- Purpose: a place to lash a parked aircraft's rotor arm to the ground.
- It sits under the arm's end on a level flat, 61 mm wide and 196 mm long. Datum: a point on the flat, directly under the motor.
- M5 threads in the flat, looking outboard with the aircraft upright: one 50 mm outboard and 14 to the left, one 50 mm inboard and 14 to the right.
- A 5 mm cord or shackle pin passes across the arm, about 40 mm inboard or outboard of the datum.
- Pull: 300 N downward at either place.
- Always outdoors, often wet. Nothing limits it below.
- 12 a year.

A folded channel gives a flat base for the screws and two flanges for a cross pin, all from one laser-cut blank. At 12 a year that needs no tool of its own. I take 2 mm 5052-H32, which folds to a 2 mm inside radius and needs no paint in the rain.

The base is 150 × 60 mm and lies just within the flat's width. The flanges are 24 mm high. Each has two 6 mm eyes, 40 mm either side of the middle and 16 mm from the base, with 5 mm of metal beyond them.

The base bends hardest. Half of the 300 N hangs on the flange 43 mm from the nearer screw. Over half the base's length that gives 150 × 43 / 50 = 130 MPa, under the sheet's yield of about 190. The flanges' free corners are rounded to 10 mm so they do not cut a cord.

The model, in build123d:

```python
"""Tie down lug, drawn upside down: the origin is the datum under the motor, x points outboard and z points down."""

import math
from build123d import *

CLEAR = {3: 3.4, 4: 4.5, 5: 5.5, 6: 6.6, 8: 9, 12: 13.5, 22: 22.4, 40: 40.5}  # clearance holes
LUG_SIZE, LUG_T, LUG_CORNER, LUG_SCREWS, LUG_EYE, LUG_EYE_D = (150, 60, 24), 2, 10, [(50, 14), (-50, -14)], (40, 16), 6


def outline(corners, grow=0):
    """A face through corners (u, v) or (u, v, radius), grown all round."""
    points, turns = [Vector(*c[:2]) for c in corners], []
    for k, (corner, p) in enumerate(zip(corners, points)):
        a, b = (points[k - 1] - p).normalized(), (points[(k + 1) % len(points)] - p).normalized()
        half, r = math.radians(a.get_angle(b)) / 2, sum(corner[2:])
        turns.append((p + a * (r / math.tan(half)), p + (a + b).normalized() * (r / math.sin(half) - r), p + b * (r / math.tan(half))) if r else (p,))
    edges = [Edge.make_line(turns[k - 1][-1], t[0]) for k, t in enumerate(turns)] + [Edge.make_three_point_arc(*t) for t in turns if len(t) > 1]
    face = Face(Wire(edges).offset_2d(grow, Kind.INTERSECTION) if grow else Wire(edges))
    return face if face.normal_at().Z > 0 else -face


def opposite(points):
    return [(-p[0], *p[1:]) for p in reversed(points)]


length, width, height = LUG_SIZE
with BuildPart() as lug:
    with BuildSketch(Plane.YZ):
        half = [(width / 2, 0, 2 * LUG_T), (width / 2, height), (width / 2 - LUG_T, height), (width / 2 - LUG_T, LUG_T, LUG_T)]
        add(outline(half + opposite(half)))
    extrude(amount=length / 2, both=True)
    fillet(lug.edges().filter_by(Axis.Y).group_by(Axis.Z)[-1], LUG_CORNER)
    with Locations(*[(x, -y) for x, y in LUG_SCREWS]):
        Hole(CLEAR[5] / 2)
    with Locations(Plane.XZ), Locations(LUG_EYE, (-LUG_EYE[0], LUG_EYE[1])):
        Hole(LUG_EYE_D / 2)

result = lug.part
```
